- Carries two folding blades on a drone's motor.
- Datum: the motor bell's top face, on the rotor's axis.
- Bell: flat over 44 mm, falling away outside. A 12.04 mm spigot stands 4 mm proud. Four M4 screws on a 26 mm circle, at 45° to the blades' line, come down from above.
- Blade pivots: 38 mm each side. Each eye is 30 mm across and 12 mm thick, with a 1 mm washer on either face and a spring 1 mm high on top.
- Pivot screws: 8 mm shoulder 25 mm long, then 8 mm of M6 thread, entered from above.
- A 5 mm plate above the eyes supports the screws' upper ends and must line up with the hub.
- Each blade pulls outward with 4.8 kN at 3,400 rpm. Thrust is 320 N and torque 15 N m.
- Blades must swing at least 90° each way by hand.
- Outdoors; 600 a year.

The blades' pull decides this part. If the shoulder only stood on the hub, the thread would take about half of 4.8 kN sideways. So each pivot has an 8 mm seat bored 5 mm deep above 8 mm of M6 thread, which makes the hub 13 mm thick there. The seat takes about 2.5 kN over 8 × 4.7 mm, or 66 MPa, well within 6061-T6.

Between the blades a boss rises to 28 mm: 13 mm of hub, the 12 mm eye, two washers and the spring. The upper plate rests on it, so the four long screws clamp solid metal and not the eyes. Two 3 mm dowels, 14.5 mm either side of the axis, line the plate up. The boss is 38 mm long, which leaves 4 mm to each eye and stops the folded blades.

It is milled from bar in two set-ups, with a 12.1 mm bore over the spigot.

CAD program (build123d, mm):

```python
"""Propeller hub."""

from math import cos, radians, sin
from build123d import *

CLEAR = {2.5: 2.9, 3: 3.4, 4: 4.5, 5: 5.5, 6: 6.6}
SLIP = 0.1
PRESS = 0.02
PIN_LEAD = 0.3
SPIGOT_D = 12
HUB_W = 30
HUB_BOSS_L = 38
HUB_PCD = 26
BLADE_PIVOT = 38
BLADE_PIN_SEAT, BLADE_PIN_THREAD = 5, 8  # the pin's shoulder stands in a bored H7 seat, which takes the blade's pull off the thread
HUB_T = BLADE_PIN_SEAT + BLADE_PIN_THREAD
HUB_DOWEL_X = 14.5
HUB_DOWEL_D = 3
HUB_DOWEL_L = 10
EYE_T = 12
BLADE_WASHER_T = 1
BLADE_PIN_D = 8
DISC_FITTED = 1
HUB_H = HUB_T + EYE_T + 2 * BLADE_WASHER_T + DISC_FITTED
SIGNS = (1, -1)


def polar(r, angle):
    return r * cos(radians(angle)), r * sin(radians(angle))


def ring_of(pcd, count, start=0):
    return [polar(pcd / 2, start + 360 * k / count) for k in range(count)]


def bore(places, way, d, depth):
    """Holes from each place along way."""
    add([Solid.make_cylinder(d / 2, depth, Plane(origin=at, z_dir=way)) for at in places], mode=Mode.SUBTRACT)


Z = Vector(0, 0, 1)
HUB_SCREWS = ring_of(HUB_PCD, 4, 45)
BLADE_PINS, HUB_DOWELS = ([(s * x, 0) for s in SIGNS] for x in (BLADE_PIVOT, HUB_DOWEL_X))

with BuildPart() as hub:
    with BuildSketch():
        SlotCenterToCenter(2 * BLADE_PIVOT, HUB_W)
    extrude(amount=HUB_T)
    with BuildSketch():
        RectangleRounded(HUB_BOSS_L, HUB_W, 3)
    extrude(amount=HUB_H)
    bore([(0, 0, 0)], Z, SPIGOT_D + SLIP, HUB_H)
    bore(HUB_SCREWS, Z, CLEAR[4], HUB_H)
    bore(BLADE_PINS, Z, 6, BLADE_PIN_THREAD)
    with Locations([(x, y, HUB_T) for x, y in BLADE_PINS]):
        CounterSinkHole(BLADE_PIN_D / 2, BLADE_PIN_D / 2 + PIN_LEAD, BLADE_PIN_SEAT, 90)
    bore([(x, y, HUB_H) for x, y in HUB_DOWELS], -Z, HUB_DOWEL_D - PRESS, HUB_DOWEL_L - 1)

result = hub.part
```
